- Underside of a tow robot's removable nose cover; it also fastens the nose's lower end to the frame.
- Measured with x from the tail, y from the middle, z from the ground.
- Frame wall behind: front face x 856, z 108 to 182, M4 threads at y ±130, z 152.
- Nose front: a 2 mm sheet curved to 543 mm inside radius, its axis tilted 9° forward from upright. Its lower edge falls 9° towards the front and reaches x 943, z 177. The two are welded.
- Side plates: y ±206.
- A safety scanner below has its top at z 168, between x 874 and 936; it looks forward at z 140.
- The nose comes off from the front: 4 mm forward, 36 mm up, then forward over the scanner. Indoor use, 200 a year.

The floor has to meet a tilted, curved sheet in front and an upright wall behind. I make it from 2 mm DC01 with a single bend: a panel that falls 9° with the nose front's lower edge, and a flange turned down against the wall.

The panel's front edge is cut to the nose's 543 mm inside radius, so it lies against the sheet for welding, flush with its lower edge. Its underside still passes almost 10 mm above the scanner. At 409 mm wide it clears each side plate by 1.5 mm.

The flange reaches down to z 140, 12 mm below the screws, and overlaps the wall by 42 mm. That is 28 mm below the scanner's top, so the nose must be lifted before it is drawn forward; after the 36 mm lift the flange passes 8 mm above the scanner. Two 5.5 mm holes for M4 take up errors of the welded frame. The screws go in from the front, well to the sides of the scanner. Laser and press brake need no tool of their own at this number.

The model, in CadQuery:

```python
"""Nose floor. The model's origin lies at x 822, y 0, z 293 as measured from tail, middle and ground; its axes point the same way."""

import math
import cadquery as cq

WIDTH = 420
SIDE_T, COVER_T, WALL_T = 4, 2, 4  # side plates, covers, inner walls
INNER = WIDTH / 2 - SIDE_T  # half the width between the side plates
COVER_HALF = INNER - 0.5  # half the width of a cover that lies between them
THROAT_X = 852
KNEE = cq.Vector(822, 0, 293)  # the model's origin, from tail, middle and ground
FALL = 9
SLOPE_L, SHELF_L = 297, 140
NOSE_R, NOSE_H = 545, 96
NOSE_SCREWS = [(-130, 152), (130, 152)]  # y, z
LOOSE = {4: 5.5, 6: 7.5}  # holes that take up the tolerance of the welded frame


def sin(degrees):
    return math.sin(math.radians(degrees))


def cos(degrees):
    return math.cos(math.radians(degrees))


def nose_round(radius):
    """The nose's bow, as a drum square to the panel, which falls 9 degrees."""
    reach = SHELF_L - NOSE_R
    plane = cq.Plane(
        origin=(reach * cos(FALL), 0, -reach * sin(FALL)),
        xDir=(-cos(FALL), 0, sin(FALL)),
        normal=(sin(FALL), 0, cos(FALL)),
    )
    return cq.Workplane(plane).circle(radius).extrude(-SLOPE_L)


def under(x):
    return (x, -NOSE_H / cos(FALL) - x * sin(FALL) / cos(FALL))


back = THROAT_X + WALL_T - KNEE.x
half = COVER_HALF - 1
low = NOSE_SCREWS[0][1] - 12 - KNEE.z
over = [
    (x + COVER_T * sin(FALL), z + COVER_T * cos(FALL))
    for x, z in (under(SHELF_L), under(back - COVER_T * sin(FALL)))
]
inner_bend = under(back + COVER_T)

floor = (
    cq.Workplane("XZ", origin=(0, half, 0))
    .polyline([*over, (back, low), (back + COVER_T, low), inner_bend, under(SHELF_L)])
    .close()
    .extrude(2 * half)
)

# the bend: inner radius as thick as the sheet
floor = floor.edges(cq.selectors.NearestToPointSelector((over[1][0], 0, over[1][1]))).fillet(2 * COVER_T)
floor = floor.edges(cq.selectors.NearestToPointSelector((inner_bend[0], 0, inner_bend[1]))).fillet(COVER_T)

floor = floor.intersect(nose_round(NOSE_R - COVER_T))

screw_holes = (
    cq.Workplane("YZ", origin=(back, 0, 0))
    .pushPoints([(y, z - KNEE.z) for y, z in NOSE_SCREWS])
    .circle(LOOSE[4] / 2)
    .extrude(COVER_T)
)
result = floor.cut(screw_holes)
```
